An overhead lift assist rolls on trolleys inside hollow rails. This axle crosses a trolley's head and carries one wheel on each side. All distances are from the trolley's middle plane.

- The head's side faces lie at 12 mm; its cross bore is reamed to 12 mm.
- Each wheel turns on a 6201 bearing (12 x 32 x 10 mm), which sits from 17 to 27 mm. A loose spacer ring, 5 mm long, fills the gap between the head and the bearing's inner ring.
- The rail's walls stand at 44.5 mm on both sides.
- If the trolley tips, one side carries everything: 550 N a wheel.
- Wheels must stay on without clamping the bearings, and come off for replacement with hand tools.
- Dry, heated hall; 900 a year.

The bearings and the bore both ask for 12 mm, so the axle is one straight diameter, ground through to h6 after turning. C45 is ample. The load acts 10 mm outside the head's face, and 550 N x 10 mm over a section modulus of 170 mm³ gives 32 MPa.

A groove at each end takes a DIN 6799 clip, which pushes on from the side and comes off with a screwdriver. The grooves start at 27.25 mm, so each bearing keeps 0.25 mm of play. They are cut down to 9 mm, but they lie outside the bearings, where no bending reaches them. At 62 mm long, the axle ends 13.5 mm short of the rail's walls. Both ends have a 0.5 mm chamfer to enter bore and bearings.

The model, in CadQuery:

```python
"""Wheel axle."""

import cadquery as cq

WHEEL_Y = 13
WHEEL_LIP = 4
AXLE_D = 12
AXLE_L = 62
BEARING_Y = WHEEL_Y + WHEEL_LIP
END_PLAY = 0.5  # under both clips together, for the tolerance on the head's width

AXLE_R = AXLE_D / 2 - 0.005  # h6
AXLE_GROOVE = (BEARING_Y + 10 + END_PLAY / 2, 9, 1.15)  # start, diameter, width: DIN 6799 9

r, (start, d, width) = AXLE_R, AXLE_GROOVE
half = [(r, start), (d / 2, start), (d / 2, start + width), (r, start + width), (r, AXLE_L / 2 - 0.5), (r - 0.5, AXLE_L / 2), (0, AXLE_L / 2)]

result = (
    cq.Workplane("XZ")
    .polyline(half + [(x, -z) for x, z in reversed(half)])
    .close()
    .revolve(360, (0, 0, 0), (0, 1, 0))
)
```
